This slide swings the arm that throws a toy car over: a cam high in the gearbox pushes it forward, and it turns the arm's pinion under the belly.

(x, height) are from mid wheelbase and floor; "far" is distance beyond the middle plane.

- Cam: acetal, 4 mm thick, centred on the middle plane. It pushes a 5 mm round contact from (10.1, 50.9) forward by 15.6 mm.
- Pinion: 11 teeth, module 1, shift 0.3, centre (-48.7, 11.8), 0.5 to 8.3 far.
- Return spring: 7 mm outside, axis height 22.4, 7.9 far, from your seat at x = -44 forward to -12; 4 to 9 N.
- Case wall: 11.5 far; a guide rib above the teeth at height 21.6. A rib over the spring, heights 26.2 to 27.6, begins 4.5 far. A groove from 9.2 far to the wall, heights 48.3 to 53.6, guides the far end of the cam's contact.
- Keep clear of: worm wheel, radius 9 at (-32.8, 39.7), far face 1.5; its 5 mm boss beyond that; another 5 mm boss at (-16, 39.1); rear axle with spring, radius 2.8 at (-43.5, 31); the clutch on the cam's shaft, radius 5.3 at (2.8, 55.9), 2 to 10.8 far.

Lifting takes 44 N; a held arm up to 100 N. Rooms may be damp. 200,000 a year.

Force enters 33 mm above the teeth and a few millimetres to one side, so this slide is twisted as well as pulled, and stiffness decides it. I choose PA6 with 30 percent glass, injection moulded: plain PA6 softens as it takes up damp, and the arm would lag.

Six teeth of module 1 cover the stroke. Above them a web ties the toothed bar to the neck. It is about 4 mm thick up to a height of 29.5. Higher up it is 2 mm, which leaves 0.7 mm to the worm wheel's face.

The neck passes under the two bosses and then climbs to the peg. It is 5.4 mm deep and hollowed from the far side to a 2 mm floor with edges all round, which keeps it stiff without thick sections that would sink. A lug 2.3 mm thick takes the spring. Bar and peg reach out to 0.3 mm from the case wall, which steadies the rack against tipping. The held arm, at 100 N, has to be tested.

The part in FreeCAD (millimetres):

```python
"""Rack. The cam pushes its peg, and a neck leads round the gears to the teeth.

x and y are the brief's x and height; z points to the near side, so far is minus z."""

from math import cos, degrees, pi, radians, sin, tan

import FreeCAD as App
import Part
from FreeCAD import Vector


def polar(origin, radius, angle):
    return origin[0] + radius * cos(radians(angle)), origin[1] + radius * sin(radians(angle))


WALL = 1.6
DRAFT = 0.6
PLAY = 0.3
WHEEL_R, WHEELBASE = 31, 87
REAR = (-WHEELBASE / 2, WHEEL_R)
SHOW_M = 1
BIG_Z = 30
TEAL = (-20.5, 85.5)
PURPLE = polar(TEAL, SHOW_M * BIG_Z + PLAY, -10)
MODULE, SHIFT, WORM_PLAY = 0.6, 0.3, 0.1
WORM_D = 5.6
WORM_WHEEL_Z = 28
FIRST_Z = 10
AXLE_Z = 36
PINION_Z = 10
CAM_Z = 74
CASE_IN = 11.5


def centres(z1, z2):
    """Without allowance: the play of the bearings opens each mesh."""
    return MODULE * (z1 + z2) / 2


CAM = polar(PURPLE, centres(CAM_Z, PINION_Z), 255)
WORM_WHEEL = polar(REAR, centres(FIRST_Z, AXLE_Z), 39)
MOTOR = (WORM_WHEEL[0] - 8.6, WORM_WHEEL[1] + (MODULE * WORM_WHEEL_Z + WORM_D) / 2 + WORM_PLAY)  # its front face
CASE_TAIL = MOTOR[0] - 26.8
CAM_BASE = 6
RETURN_D = 7
FOLLOWER_D = 5
PEG = polar(CAM, CAM_BASE + PLAY + FOLLOWER_D / 2, -34.6)
PIVOT = (-48.7, 11.8)
ARM_M = 1
ARM_Z = 11
ARM_PITCH_R = ARM_M * ARM_Z / 2
RACK_LINE, RACK_TOP, RACK_NECK, RACK_PARTING = PIVOT[1] + ARM_PITCH_R + ARM_M * SHIFT, 21.4, 27.9, -3.5
RACK_SPRING = (-44, 22.4)
RACK_FACE, RACK_WEB_TOP = -0.25, 29.5  # the web is thick up to here, where the worm wheel begins


def rect(x0, y0, x1, y1, radius=0):
    return [(x0, y0, radius), (x1, y0, radius), (x1, y1, radius), (x0, y1, radius)]


def pad(corners, z0, z1, draft=DRAFT):
    """Extrudes an outline from z0 to z1, narrowing by the draft.

    Its corners (x, y, radius) run counterclockwise; with a draft, inner corners need a radius."""
    up, rise = Vector(0, 0, 1), Vector(0, 0, z1 - z0)
    inset = abs(z1 - z0) * tan(radians(draft))
    points = [Vector(x, y, z0) for x, y, _ in corners]
    count = len(points)

    # each corner has a rail up the side where it begins and one where it ends
    bends = []
    for i, point in enumerate(points):
        radius = corners[i][2]
        a = (point - points[i - 1]).normalize()
        b = (points[(i + 1) % count] - point).normalize()
        axis, turn = a.cross(b).normalize(), a.getAngle(b)
        if radius:
            start = point - a * (radius * tan(turn / 2))
            end = point + b * (radius * tan(turn / 2))
            first = (start, start + rise + up.cross(a) * inset)
            last = (end, end + rise + up.cross(b) * inset)
            centre = start + axis.cross(a) * radius
        else:
            first = last = (point, point + rise + up.cross(a) * inset - a * (inset * tan(turn / 2)))
            centre = None
        bends.append((first, last, centre, axis, degrees(turn)))

    faces, caps = [], ([], [])
    for i, (first, last, centre, axis, turn) in enumerate(bends):
        if centre is not None:
            faces.append(Part.makeLine(*first).revolve(centre, axis, turn))
            for cap, point in zip(caps, first):
                cap.append(Part.Vertex(point).revolve(centre, axis, turn))
        following = bends[(i + 1) % count][0]
        faces.append(Part.Face(Part.makePolygon([last[0], following[0], following[1], last[1], last[0]])))
        for cap, start, end in zip(caps, last, following):
            cap.append(Part.makeLine(start, end))
    faces += [Part.Face(Part.Wire(cap)) for cap in caps]
    return Part.makeSolid(Part.makeShell(faces))


def disc(at, d, z0, z1):
    """A round pad."""
    height = abs(z1 - z0)
    return Part.makeCone(d / 2, d / 2 - height * tan(radians(DRAFT)), height,
                         Vector(at[0], at[1], z0), Vector(0, 0, 1 if z1 > z0 else -1))


(px, pz), (seat, axis), wall = PEG, RACK_SPRING, PLAY - CASE_IN
tip, root = RACK_LINE - ARM_M, RACK_LINE + 1.25 * ARM_M


def half(z):
    return pi * ARM_M / 4 - 0.07 + (z - RACK_LINE) * tan(radians(20))


tooth = [(-half(tip), tip, 0), (half(tip), tip, 0), (half(root + 0.3), root + 0.3, 0), (-half(root + 0.3), root + 0.3, 0)]
# the neck runs straight on into the peg, and a small wedge fills the bend beside it
neck_end = (1 + 1.2 * (px - 1.8 - 1), 38.2 + 1.2 * (pz - 2.2 - 38.2), 0)
neck = [(-39, RACK_NECK, 0), (-11.5, RACK_NECK, 2), (-9.2, 33.8, 1), (1, 38.2, 8), neck_end, (px - 2.3, pz + 0.8, 0),
        (-12.8, 42, 3), (-12.8, 36.1, 2.9), (-34, 36.1, 2)]
wedge = [(px - 3.6, pz - 4.4, 0), (px, pz, 0), (px - 2.3, pz + 0.8, 0)]
web = [(seat - 1, root + 0.3, 0), (-28.6, root + 0.3, 1), (-28.6, 26, 0), (-25, 29, 0), (-25, 35, 0), (-33.5, 35, 0), (-39.5, 27.8, 0), (seat - 1, 25.5, 0)]
# the thick part of the web is two drafted blocks that cross at its inner corners
web_low = [(seat - 1, root + 0.3, 0), (-28.6, root + 0.3, 1), (-28.6, 30.1, 0), (-34, 30.1, 0), (seat - 1, 25.5, 0)]
web_high = [(-32.2, 23, 0), (-25, 29, 0), (-25, 35, 0), (-33.5, 35, 0), (-40.5, 26.6, 0)]

rack = pad(rect(CASE_TAIL + WALL + 0.5, root, seat, RACK_TOP), RACK_PARTING, RACK_FACE)
rack = rack.fuse(pad(rect(CASE_TAIL + WALL + 0.5, root, seat, RACK_TOP), RACK_PARTING, wall))
for k in range(6):
    rack = rack.fuse(pad(tooth, RACK_FACE, -8.05, 0).translated(Vector(PIVOT[0] + (0.25 - k) * pi * ARM_M, 0, 0)))
for end in (RACK_FACE, wall):
    rack = rack.fuse(pad(rect(seat - 2.3, root, seat, axis + RETURN_D / 2), RACK_PARTING, end))
for end in (1.7, wall):
    rack = rack.fuse(disc(PEG, FOLLOWER_D, RACK_PARTING, end))
rack = rack.fuse(pad(web, -2.2, -4.2, 0))
thick = pad(web_low, -2.2, RACK_FACE).fuse(pad(web_high, -2.2, RACK_FACE))
rack = rack.fuse(thick.common(pad(rect(seat - 2, root, 0, RACK_WEB_TOP), -2.2, RACK_FACE)))
rack = rack.fuse(pad(neck, RACK_PARTING, -8.9)).fuse(pad(wedge, RACK_PARTING, -8.9))
for hollow in (rect(-33.5, 29.7, -12.8, 34.3, 1.5), [(-9.6, 35.8, 1), (-0.3, 39.7, 4), (5.3, 48.4, 0.6), (-11, 40.8, 1)]):
    rack = rack.cut(pad(hollow, -8.9, -5.5))
rack = rack.fuse(pad(rect(px - 6, pz - FOLLOWER_D / 2 + 0.01, px, pz - 0.7), RACK_PARTING, wall))
rack = rack.cut(Part.makeCylinder(1, 1.7 - wall, Vector(px, pz, wall)))

result = rack.removeSplitter()
Part.show(result)
```
